A round fibre plug needs a key that fixes its angle in the adapter. The key sits on a ring pressed over the plug's body from the front. Measured from the body's nose, the body is 5.97 mm in diameter up to 3.9, then 6.02 up to a shoulder at 7.9. The adapter's slot is 2.03 to 2.08 wide, and the key must measure 1.97 to 2.02 and reach forward to 2.0. The adapter's face seats on the ring at 3.9, and the coupling nut presses the ring against it through the shoulder. That nut's thread, 7.19 inside, slides over the ring. It is plugged up to 1,000 times indoors. Yearly need: 500,000.

The ring is turned from C360 brass and its front is milled away round the key; nickel guards it against wear and tarnish.

It is 5.9 long, from the key's tip at 2.0 to the shoulder at 7.9, so coupling force passes straight through and doesn't load the press fit. The 6.00 bore slips over the 5.97 nose and grips the 6.02 seat by 0.02 before plating. A 0.2 chamfer at the rear of the bore leads it on. The outside is 7.1, which passes the nut's thread with 0.045 a side.

Milling takes the front 1.9 mm down to one key, 1.99 wide. With 3 µm of nickel on each flank it comes to about 2.0, inside the band. Chamfers of 0.2 lead it into the slot.

The part in CadQuery (millimetres):

```python
"""FC key ring.

Its z = 0 is at the key's tip, 2.0 behind the body's nose, and +z runs back to the shoulder.
KEY_Z, FC_NOSE_L and FC_FLANGE_Z are measured from the nose.
"""

import cadquery as cq

EDGE = 0.2
FC_NOSE_L = 3.9
KEY_W, KEY_Z = 1.99, 2  # the narrow key of APC plugs, 1.97 to 2.02 when plated, for a slot of 2.03 to 2.08
FC_FLANGE_D = 7.1
FC_FLANGE_Z = 7.9
RING_BORE = 6


def ring(outer, bore, length):
    return cq.Workplane("XY").circle(outer / 2).circle(bore / 2).extrude(length)


key_l = FC_NOSE_L - KEY_Z
key = cq.Workplane("XY").box(KEY_W, FC_FLANGE_D, key_l, centered=(True, False, False))
around_key = cq.Workplane("XY").circle(FC_FLANGE_D).extrude(key_l).cut(key)

result = (
    ring(FC_FLANGE_D, RING_BORE, FC_FLANGE_Z - KEY_Z)
    .faces(">Z")
    .edges(cq.selectors.RadiusNthSelector(0))
    .chamfer(EDGE)
    .cut(around_key)
    .faces("<Z")
    .edges("|Y")
    .chamfer(EDGE)  # leads the key into its slot
)
```
